An encoder's glass disc must turn with a motor shaft, truly centred. Design the piece that joins them. z = 0 is the end of the shaft's tail, positive rearward.

- Tail: 5.99 mm across, from z −7 to 0, with an M3 thread in its end.
- Disc: 29 mm outside, bore 8 mm, 1 mm thick, front face at z 2.2. Its tracks are centred on the hub under a camera, at radius 12 mm.
- A shim of 0.1 to 1 mm, nominally 0.5 mm and 5.9 mm across, lies on the tail's end to set the disc's height.
- M3 × 8 screw with a 5.7 mm head, in a 7 mm hole of the board behind.
- A fixed opening of 11 mm surrounds the axis from z −6.2 to −3.8; a light source comes within 9.65 mm of the axis up to z 1.5.
- 6,000 rpm, 140,000 rad/s² at peak; total error within 5 arc minutes.
- 60,000 a year.

Error comes from eccentricity: 0.005 mm at 12 mm radius is already 1.4 arc minutes. So the hub is turned from 6061-T6 bar, the bore in the first set-up and the disc's seat in a collet.

The sleeve is 10 mm outside, which leaves 0.5 mm a side in the fixed opening. Its 6 mm bore covers 5.5 mm of the tail with 0.01 mm of play on diameter, and its floor rests on the shim.

A 16 mm flange, 1 mm thick, gives the disc a bonding face and stays 1.65 mm inside the light source. The spigot is 7.96 mm across, so the disc can be shifted 0.02 mm to centre its tracks before the glue sets. It stands 0.2 mm above the disc. The 5.7 mm screw head is narrower than the spigot, so it presses on metal and never on glass.

The axial screw clamps the hub without a key. The disc and the hub together need only about 2.1 × 10⁻⁷ kg m² × 140,000 = 0.03 N m, which friction under the screw carries.

The part in CadQuery (millimetres):

```python
"""Disc hub.

z = 0 is the sleeve's open end, 5.5 forward of the end of the shaft's tail; z runs rearward.
TAIL_END, HUB_AT and DISC_AT are distances from the motor's mounting face.
"""

import cadquery as cq

TIE_CLEAR = 3.4
TAIL_D = 6
TAIL_END = 82
HUB_D = 10
HUB_FLANGE = 16
HUB_AT = 76.5
DISC_AT = 84.2
SHIM_T = 0.5
DISC_BORE = 8
DISC_T = 1
DISC_PLAY = 0.04  # room to centre the tracks on the hub's bore before the glue sets

HUB_END, HUB_SEAT = DISC_AT + DISC_T + 0.2 - HUB_AT, DISC_AT - HUB_AT
HUB_FLOOR, HUB_SPIGOT = TAIL_END + SHIM_T - HUB_AT, (DISC_BORE - DISC_PLAY) / 2
# (radius, z) points, to revolve about z
HUB_OUTSIDE = [(HUB_D / 2 - 0.3, 0), (HUB_D / 2, 0.3), (HUB_D / 2, HUB_SEAT - 1), (HUB_FLANGE / 2, HUB_SEAT - 1), (HUB_FLANGE / 2, HUB_SEAT),
               (HUB_SPIGOT, HUB_SEAT), (HUB_SPIGOT, HUB_END - 0.3), (HUB_SPIGOT - 0.3, HUB_END)]
HUB_INSIDE = [(TIE_CLEAR / 2, HUB_END), (TIE_CLEAR / 2, HUB_FLOOR), (TAIL_D / 2, HUB_FLOOR), (TAIL_D / 2, 0.3), (TAIL_D / 2 + 0.3, 0)]


def make_disc_hub():
    return cq.Workplane("XZ").polyline(HUB_OUTSIDE + HUB_INSIDE).close().revolve(360, (0, 0, 0), (0, 1, 0))


result = make_disc_hub()
```
